- Holds the controls at the back of a desk robot: main switch, three charging sockets and a stop button that people hit with the palm.
- Datum: the plate's centre and the robot's rear face, with which the plate lies flush.
- A 6 mm plywood frame stands 13 mm in front of the rear face. It has five windows, 19 mm wide and 18 high, at 28 mm pitch about the centre, and two clearance holes 73 mm either side for 2.9 x 13 thread-forming screws from inside.
- The opening round the plate is 157 mm wide, with 30.5 mm of height.
- Main switch: M6 bush 9 long, body 17 x 13 mm.
- Stop button: M16 bush 12 long, head 30 mm across, ring nut 21 across and 5 thick.
- Charging sockets: M3 threads 18 mm apart; the plug's body is 10.6 x 8.5 mm.
- One a year, indoors.

A push on the stop button has to end in the plywood frame. I therefore make a shallow tray, 156 x 30 mm and 13 deep, whose 2 mm rim bears on the frame all round. Its face is 2.4 mm thick, thin enough for the 9 mm bush of the main switch to take its nut.

The controls sit in one row at the frame's 28 mm pitch, main switch at one end and stop at the other, with the charging sockets between. Their holes are 6.3 and 16.3 mm for the bushes. Windows of 11.2 x 9 mm let the charging plugs' bodies through to sockets mounted behind the face.

Two bosses, merged with the end walls, take the frame's screws from inside, so the heads of these two don't show. PLA printed face down gives a clean face and needs no support. How the thin face stands up to hard blows is to be tested.

CAD program (CadQuery, mm):

```python
"""Switch plate. Face down: y runs up, z to the front. Its rim bears on the back frame."""

import cadquery as cq

WIDTH = 267
FOAM = 5
INNER = WIDTH / 2 - FOAM
PLY = 6
CHEEK_X = 114.5  # inner face
PAD_T = INNER - CHEEK_X - PLY
CLEAR_3 = 3.4
PILOT = {1.7: 1.4, 2.2: 1.8, 2.9: 2.3}  # by the size of the thread-forming screw
LEAD_IN = 0.4
SWITCH_W, SWITCH_H, SWITCH_FACE, SWITCH_WALL = 156, 30, 2.4, 2
SWITCH_T = FOAM + PAD_T
STATION_PITCH = 28
SWITCH_SCREW_X = 73
MAIN_X, *CHARGE_X, STOP_X = [k * STATION_PITCH for k in range(-2, 3)]
TOGGLE_D = 6
STOP_D = 16
BUSH_PLAY = 0.3
CHARGE_PITCH = 18
CHARGE_WINDOW = (11.2, 9, 1.5)
PLATE_R = 3
BOSS_D = 6.4
SIDES = (-1, 1)


def pilot_hole(at, screw, depth):
    """For a thread-forming screw, with a lead-in."""
    return at.cskHole(PILOT[screw], PILOT[screw] + 0.6, 90, depth)


def rounded_prism(at, width, height, radius, depth):
    return at.rect(width, height).extrude(depth).edges("|Z").fillet(radius)


# bosses for its two screws
bosses = (
    cq.Workplane("XY", origin=(0, 0, SWITCH_FACE))
    .pushPoints([(way * SWITCH_W / 2, 0) for way in SIDES])
    .slot2D(SWITCH_W - 2 * SWITCH_SCREW_X + BOSS_D, BOSS_D)
    .extrude(SWITCH_T)
)
pocket = rounded_prism(
    cq.Workplane("XY", origin=(0, 0, SWITCH_FACE)),
    SWITCH_W - 2 * SWITCH_WALL,
    SWITCH_H - 2 * SWITCH_WALL,
    PLATE_R - SWITCH_WALL,
    SWITCH_T,
).cut(bosses)

plate = rounded_prism(cq.Workplane("XY"), SWITCH_W, SWITCH_H, PLATE_R, SWITCH_T).cut(pocket)

for x, bush in ((MAIN_X, TOGGLE_D), (STOP_X, STOP_D)):
    plate = plate.cut(
        cq.Workplane("XY").center(x, 0).circle((bush + BUSH_PLAY) / 2).extrude(SWITCH_FACE)
    )

windows = rounded_prism(
    cq.Workplane("XY").pushPoints([(x, 0) for x in CHARGE_X]), *CHARGE_WINDOW, SWITCH_FACE
)
charge_screws = (
    cq.Workplane("XY")
    .pushPoints([(x + way * CHARGE_PITCH / 2, 0) for x in CHARGE_X for way in SIDES])
    .circle(CLEAR_3 / 2)
    .extrude(SWITCH_FACE)
)
plate = plate.cut(windows).cut(charge_screws)

plate = plate.faces("<Z").edges().chamfer(LEAD_IN)
plate = pilot_hole(
    plate.faces(">Z")
    .workplane(origin=(0, 0, SWITCH_T))
    .pushPoints([(way * SWITCH_SCREW_X, 0) for way in SIDES]),
    2.9,
    SWITCH_T - SWITCH_FACE,
)

result = plate
```
